A drive link pulls a lid shut and is held between two identical lugs under the lid. We make 4,000 lugs a year.

Measure from the link's pin, which is 3.94 mm in diameter and parallel to the lid. The link's eye is 6 mm thick; leave about 0.5 mm on each side of it. The metal to which the lugs are fixed is flat, 6 mm above the pin's axis. For each lug it has two M3 threads, 11 mm either side of the axis and 7.25 mm from the link's middle plane. Screws go in from below, with heads 5.7 mm in diameter. With the lid shut, a fixed block lies 7 mm under the axis.

A hard pull on the locked lid puts 305 N into the link, shared by both lugs. The lid turns through 95 degrees. The lugs are in plain view when it is open, in an indoor robot.

Each lug takes about 153 N from the pin to two screws, in the shape of a T. It is milled from 6061-T6 as one profile, 7.5 mm thick, and powder coated white, since it is seen.

That thickness, centred on the threads, puts the inner face 3.5 mm from the link's middle plane, so the 6 mm eye has 0.5 mm on each side. The pin's hole is reamed to 4 mm, and its pressure is 153 / (4 x 7.5) = 5 MPa. All three holes are plugged for the coating, since even 0.06 mm of it on the wall would take 0.12 mm off the bore, and the pin has only 0.06 mm of play.

The eye has a radius of 5 mm, which stays 2 mm above the fixed block. A neck 10 mm wide joins it to a base 30 mm long and 3 mm thick. Each screw carries 77 N, 6 mm from the neck, so the base bends at about 41 MPa.

The 2.5 mm fillets at the neck end 7.5 mm from the middle, and the screw heads begin at 8.1 mm, so the heads seat flat.

The part in FreeCAD (millimetres):

```python
"""Lid lug. Two of them hold the link between them. It is drawn lying on its side: the pin's axis is z, and y points up to the lid."""

import math

import FreeCAD as App
import Part
from FreeCAD import Vector

RIB_Z = 627
PIN_D = 4
LINK_W = 10
LUG_Z = 621
LUG_T = 7.5
LUG_SCREW_X = 11
LUG_BASE = 3
TAPPING_CLEAR = 3.2


def lug_outline():
    top = RIB_Z - LUG_Z
    shoulder = top - LUG_BASE
    half_base = LUG_SCREW_X + 4
    half_link = LINK_W / 2
    r = 2.5
    mid_x = half_link + r - r * math.sqrt(0.5)
    mid_y = shoulder - r + r * math.sqrt(0.5)

    right_fillet = Part.Arc(
        Vector(half_link, shoulder - r, 0),
        Vector(mid_x, mid_y, 0),
        Vector(half_link + r, shoulder, 0),
    ).toShape()
    base = Part.makePolygon([
        Vector(half_link + r, shoulder, 0),
        Vector(half_base, shoulder, 0),
        Vector(half_base, top, 0),
        Vector(-half_base, top, 0),
        Vector(-half_base, shoulder, 0),
        Vector(-half_link - r, shoulder, 0),
    ])
    left_fillet = Part.Arc(
        Vector(-half_link - r, shoulder, 0),
        Vector(-mid_x, mid_y, 0),
        Vector(-half_link, shoulder - r, 0),
    ).toShape()
    left_side = Part.LineSegment(Vector(-half_link, shoulder - r, 0), Vector(-half_link, 0, 0)).toShape()
    round_end = Part.Arc(
        Vector(-half_link, 0, 0),
        Vector(0, -half_link, 0),
        Vector(half_link, 0, 0),
    ).toShape()
    right_side = Part.LineSegment(Vector(half_link, 0, 0), Vector(half_link, shoulder - r, 0)).toShape()

    return Part.Face(Part.Wire([right_fillet] + base.Edges + [left_fillet, left_side, round_end, right_side]))


lug = lug_outline().extrude(Vector(0, 0, LUG_T))
lug = lug.cut(Part.makeCylinder(PIN_D / 2, LUG_T))
for s in (-1, 1):
    place = Vector(s * LUG_SCREW_X, RIB_Z - LUG_Z - LUG_BASE - 1, LUG_T / 2)
    lug = lug.cut(Part.makeCylinder(TAPPING_CLEAR / 2, LUG_BASE + 1, place, Vector(0, 1, 0)))

result = lug
Part.show(result)
```
